The outer end of an underwater wing has to tie its fixed leading edge to its trailing rod and carry the outer bearing of the flap between them.

Positions are (aft, up) from the flap's hinge, on the wing's end plane.

- Wing section: 56 mm thick at the hinge, from 72 ahead to 243.5 aft, symmetrical.
- Leading edge: M10 thread at (-40, 0); holes for 6 x 16 mm dowels at (-62, 0) and (-32, 15), which enter each side by 8 mm.
- Trailing rod: 12 mm across, M5 thread at (236, 0).
- Flap bearing at (0, 0): a plain bush, 23 mm outside, 15 mm long under its flange, lubricated by sea water that must pass through.
- The flap puts 500 N on the bush, up or down.
- No more than 40 mm thick; nothing may stand out of the end.
- Used on both sides; the other wing is the same, turned over. 30 a year.

Two dowels, not the screw, must keep the tip from turning. The bush's 500 N acts 47 mm from their middle, and they stand 33.5 mm apart: 500 × 47/33.5 = 700 N each, plus 250 N direct. On 6 x 8 mm of plastic that is at most 20 MPa, well under acetal's yield of about 65. Acetal also doesn't corrode beside steel screws, and it mills cleanly from plate in two set-ups.

At 30 mm thick the plate sinks both screw heads below its end. It leaves 17 mm of acetal under the M10's washer. The dowel seats are reamed to 5.95 mm for a tight fit.

The bush's seat is 2.5 mm deeper than the bush, and an 8 mm hole leads on to the outside, so that water flushes it. A 5 mm hole behind the front dowel lets it be driven out. The section is symmetrical, so one piece, turned over, serves either wing.

CAD program (CadQuery, mm):

```python
"""Wing tip. x runs aft and y up from the flap's hinge; z runs outward from the vehicle's centreline, and the wing's end plane, on which the tip sits, is at z = 620."""

import math
import cadquery as cq

HALF_SPAN = 650
WING_FOIL = ([(-54, 18), (0, 28), (236, 7.5)], (200, None))
WING_TIP_BASE = 620
WING_SPAR_X, WING_DOWEL_X, WING_ROD_X = -40, -62, WING_FOIL[0][-1][0]
WING_TIP_DOWELS = ((WING_DOWEL_X, 0), (-32, 15))  # the pair keeps the tip, and so the flap's bush, from turning on the leading edge
SPAR_TIP_SEAT = 639
ROD_TIP_SEAT = 643
DOWEL_LENGTH = 16
DOWEL_SEAT = 5.95
WING_BUSH = (20, 23, 16.5, 30, 1.5)
CLEARANCE = {3: 3.4, 4: 4.5, 5: 5.5, 6: 6.6, 8: 9, 10: 11, 16: 17.5}
COUNTERBORE = {3: 6.5, 4: 8, 5: 9.5, 6: 13, 10: 21, 16: 32}
WASHERS = {6: (6.4, 12, 1.6), 10: (10.5, 20, 2), 16: (17, 30, 3)}  # ISO 7089: bore, outside, thickness


def foil(plane, circles, crowns):
    """A symmetric section: circles on the chord, joined by tangent arcs of the crowns' radii, or by straight flanks."""
    touches = []
    for (xa, ra), (xb, rb), crown in zip(circles, circles[1:], crowns):
        if crown:
            x = (xa + xb) / 2 + ((crown - ra) ** 2 - (crown - rb) ** 2) / (2 * (xb - xa))
            leans = [(xa - x) / (crown - ra), (xb - x) / (crown - rb)]
        else:
            leans = [(ra - rb) / (xb - xa)] * 2
        touches += [(x0 + r * lean, r * math.sqrt(1 - lean**2)) for (x0, r), lean in zip(((xa, ra), (xb, rb)), leans)]
    radii = [r for crown, (_, after) in zip(crowns, circles[1:]) for r in (crown, after)][:-1]
    under = [(x, -y) for x, y in reversed(touches)]

    section = plane.moveTo(*touches[0])
    for end, r in zip(touches[1:], radii):
        section = section.radiusArc(end, r) if r else section.lineTo(*end)
    section = section.threePointArc((sum(circles[-1]), 0), under[0])
    for end, r in zip(under[1:], reversed(radii)):
        section = section.radiusArc(end, r) if r else section.lineTo(*end)
    return section.threePointArc((circles[0][0] - circles[0][1], 0), touches[0]).close()


WING_TIP_THICK = HALF_SPAN - WING_TIP_BASE

base = cq.Workplane("XY", origin=(0, 0, WING_TIP_BASE))
end = cq.Workplane("XY", origin=(0, 0, HALF_SPAN))

tip = foil(base, *WING_FOIL).extrude(WING_TIP_THICK)

# from the outer end
tip = (
    tip.copyWorkplane(end)
    .pushPoints([(WING_SPAR_X, 0)])
    .cboreHole(CLEARANCE[10], COUNTERBORE[10], HALF_SPAN - SPAR_TIP_SEAT + WASHERS[10][2])
    .pushPoints([(WING_ROD_X, 0)])
    .cboreHole(CLEARANCE[5], COUNTERBORE[5], HALF_SPAN - ROD_TIP_SEAT)
    .pushPoints([(0, 0)])
    .hole(8, WING_TIP_THICK / 2)  # flushes the bush
    .pushPoints([(WING_DOWEL_X, 0)])
    .hole(5, WING_TIP_THICK - DOWEL_LENGTH / 2)  # for driving the dowel out
)

# from the wing's end plane
tip = (
    tip.copyWorkplane(base)
    .pushPoints(WING_TIP_DOWELS)
    .circle(DOWEL_SEAT / 2)
    .cutBlind(DOWEL_LENGTH / 2 + 1)
    .pushPoints([(0, 0)])
    .circle(WING_BUSH[1] / 2)
    .cutBlind(WING_BUSH[2] + 1)
)

result = tip
```
